- A 12.7 mm base plate lies across the tops of two parallel 40 x 40 mm arms of a paver clamp. This part holds the plate down from under each arm.
- Datum is the arm's centreline. The plate has an 11 mm hole 30 mm to either side, for M10 bolts 70 mm long, put in from above.
- One arm is clamped fast. The other must slide, so its bolts run through 16 mm sleeves, 41 mm long, between plate and part.
- A press on the plate lifts it with up to 2.6 kN. Assume that one arm takes it all.
- Outdoors, with wet sand and cement dust.
- The fitter works from above and can't easily hold anything underneath.
- 300 a year.

The part is a short beam under the arm, pulled up at both ends. I saw it from 25 x 16 mm flat bar in S355, 88 mm long, and powder coat it.

Taken as a central load over the 60 mm between bolts, 2.6 kN gives 39 Nm. The section has 25 x 16² / 6 = 1,067 mm³, so it sees 37 MPa. Tightening is harder on it: 10 kN in each bolt, 18 mm outside the flat of the arm, gives about 170 MPa. That is why it is 16 mm thick, and why the bolts get only about 20 Nm, with thread locker. The 50 Nm usual for an M10 bolt of grade 8.8 would pull some 25 kN and put about 420 MPa in the bar, past the 355 MPa at which S355 yields.

The two holes are tapped M10 right through, so no nuts have to be held below. The thickness gives 16 mm of thread. Plate, arm and bar add up to 68.7 mm, which the 70 mm bolt just fills. With the 41 mm sleeves it is 69.7 mm, so one bar suits both arms. Each hole is 14 mm from the bar's end.

The model, in build123d:

```python
"""Stirrup. Origin in the middle of the bar, 28 mm below the arm's centreline (29 mm with sleeves); x runs along the arm, z across it, and y is upright."""

from build123d import *

CLAMP_FLAT = (25, 16)
STIRRUP_BOLTS = 30
STIRRUP_LENGTH = 88
ON_XY = (Align.CENTER, Align.CENTER, Align.MIN)
Y = Vector(0, 1, 0)


def flat_section(width, thickness):
    with BuildSketch(mode=Mode.PRIVATE) as section:
        Rectangle(width, thickness)
    return section.sketch


def bore(diameter, depth, point, along):
    """Drills into the open part from a point."""
    with Locations(Plane(origin=point, z_dir=along)):
        Cylinder(diameter / 2, depth, align=ON_XY, mode=Mode.SUBTRACT)


def cross_holes(diameter, along, *points):
    """Drills right through the open part."""
    for point in points:
        bore(diameter, 200, Vector(point) - along * 100, along)


with BuildPart() as stirrup:
    extrude(flat_section(*CLAMP_FLAT), STIRRUP_LENGTH / 2, both=True)
    cross_holes(10, Y, (0, 0, -STIRRUP_BOLTS), (0, 0, STIRRUP_BOLTS))

result = stirrup.part
```
